This short shaft carries a belt's drive into a robot's wrist, to a mitre gear. Positions are in mm outward from the wrist centre, along the shaft.
- Mitre gear: bore 8.02, 3 mm key 12 long, hub from 51 to 65.5, then a 0.5 shim.
- Two ball bearings, 8 × 22 × 7, at 66 to 73 and 79 to 86. Their inner rings are pressed on, with a 6 mm spacer between.
- Pulley: bore 8.02 from 88.5 to 97.5, 3 mm key 8 long. It is cupped, so the belt runs at 80 to 89.
- Cover inside at 99.
- Peak load: 3.3 N·m, reversing, about 320 N at the gear's teeth, at 53, and about 150 N of working pull in the belt.
- Bearings, spacer and gear all go on from the inner end.

The bores fix the shaft at 8 mm, so strength has to come from the steel. At the gear's keyseat about 6.2 mm of section is left. There the peak torque gives roughly 70 MPa of shear, and the tooth force about 160 MPa of bending. Quenched and tempered 42CrMo4 takes that with room for reversals. The belt pulls over the outer bearing and adds little.

The shaft is turned, its two keyseats are milled and its journals ground.

- A collar 11 mm across, from 86 to 88.5, is the stop for the outer bearing on one side and for the pulley on the other.
- The bearing journal is 8.006 mm, for a press fit. The gear's journal is 7.99 mm, so the bearings slip over it on their way in.
- The pulley's keyseat runs out at the shaft's end.
- The shaft ends flush with the pulley at 97.5, which leaves 1.5 mm to the cover.

CAD program (FreeCAD, mm):

```python
"""J6 input shaft."""

import FreeCAD as App
import Part
from FreeCAD import Vector

KEYS = {8: (3, 1.8)}
J6_MODULE, J6_PINION_TEETH, J6_GEAR_TEETH = 1, 17, 68
J6_PINION = (0, -J6_MODULE * (J6_PINION_TEETH + J6_GEAR_TEETH) / 2)
TEETH_W, PULLEY_FLANGE, PULLEY_HUB = 11, 1.5, 6
J6_DRIVEN_BORE, CUP_DEPTH = 8, 9.5  # this pulley reaches over the outer bearing's housing, so that the belt pulls on that bearing
WRIST_TEETH_Y = 79
INPUT_BEARING = (8, 22, 7)
SPACER_L = 6
SMALL_JOURNAL = INPUT_BEARING[0] / 2 + 0.003
MITRE_JOURNAL = INPUT_BEARING[0] / 2 - 0.005  # a bearing slips over it
TRUNNION_SEAT = 66
TRUNNION_LIP = TRUNNION_SEAT + 2 * INPUT_BEARING[2] + SPACER_L
INPUT_COLLAR, INPUT_END = WRIST_TEETH_Y + CUP_DEPTH, WRIST_TEETH_Y + TEETH_W + PULLEY_FLANGE + PULLEY_HUB
INPUT_OUT = [(3.5, 52), (MITRE_JOURNAL, 52.5), (MITRE_JOURNAL, TRUNNION_SEAT), (SMALL_JOURNAL, TRUNNION_SEAT), (SMALL_JOURNAL, TRUNNION_LIP),
             (5.5, TRUNNION_LIP), (5.5, INPUT_COLLAR), (4, INPUT_COLLAR), (4, INPUT_END - 0.5), (3.5, INPUT_END)]
MITRE_BORE = INPUT_BEARING[0]
MITRE_KEY_Z = 10.5
MITRE_KEY_L = 12
PULLEY_KEY_Z = INPUT_COLLAR + 0.5


def keyseat(shaft, low, high):
    """The round-ended pocket for a key, on the +X side of the shaft."""
    width, depth = KEYS[shaft]
    r = width / 2
    x = shaft / 2 + 0.5
    a, b = Vector(x, -r, low + r), Vector(x, r, low + r)
    c, d = Vector(x, r, high - r), Vector(x, -r, high - r)
    outline = Part.Wire([
        Part.Arc(a, Vector(x, 0, low), b).toShape(),
        Part.LineSegment(b, c).toShape(),
        Part.Arc(c, Vector(x, 0, high), d).toShape(),
        Part.LineSegment(d, a).toShape(),
    ])
    return Part.Face(outline).extrude(Vector(-depth - 0.5, 0, 0))


def turned(points):
    """A round piece about Z, from the (radius, z) points of its half section."""
    corners = [Vector(r, 0, z) for r, z in points]
    profile = Part.Face(Part.makePolygon(corners + corners[:1]))
    return profile.revolve(Vector(0, 0, 0), Vector(0, 0, 1), 360)


INPUT_CUTS = [keyseat(MITRE_BORE, MITRE_KEY_Z - J6_PINION[1], MITRE_KEY_Z - J6_PINION[1] + MITRE_KEY_L),
              keyseat(J6_DRIVEN_BORE, PULLEY_KEY_Z, INPUT_END + 2)]

shaft = turned([(0, INPUT_OUT[0][1]), *INPUT_OUT, (0, INPUT_END)])
for cut in INPUT_CUTS:
    shaft = shaft.cut(cut)

result = shaft
Part.show(result)
```
